- Front flange of one side of a drilling mast. A sliding shoe of the tool carriage bears on its rear face.
- Datum: the outer face of the mast's side web, which is 10 mm thick, and the plane on which the shoe bears.
- The shoe is 150 long. Its bearing face spans 18 to 53 inward of the datum face.
- A plate of the carriage passes 55 inward, and another 22 ahead of the bearing plane. Neither may touch.
- The mast runs 2,245 mm from the foot's top to its upper end.
- Loads: 45 kN from the shoe, pushing forward, and 75 kN of compression along the flange.
- Mud, grease and rain.
- 80 a year.

A straight flange of constant section is flat bar, sawn to 2,245 mm. I choose 50 × 20 mm in S355.

The 50 mm width leaves 5 mm to the carriage's side plate and, up to its rounded corner, gives the shoe a flat about 29 mm wide. The 20 mm thickness leaves 2 mm to the plate in front.

The shoe tries to bend the lip off its web. Its load acts about 23 mm inside the web: 45,000 N × 23 mm / (150 × 20² / 6) = 104 MPa. A 12 mm bar would reach 288 MPa in the same place. The compression adds 75,000 / (50 × 20) = 75 MPa along the bar.

The bar has 3 mm corners and no holes, so nothing interrupts the shoe's path.

The model, in CadQuery:

```python
"""Mast lip, drawn about the middle of its section.

The origin lies 25 inward of the web's outer face and 10 ahead of the plane on which the shoe bears.
y points forward, and z runs from the mast's upper end down to the foot.
"""

import cadquery as cq

MAST_TOP = 1995
LIP = (50, 20)
FOOT_TOP = -250


def make_mast_lip():
    return cq.Workplane("XY").rect(*LIP).extrude(MAST_TOP - FOOT_TOP).edges("|Z").fillet(3)


result = make_mast_lip()
```
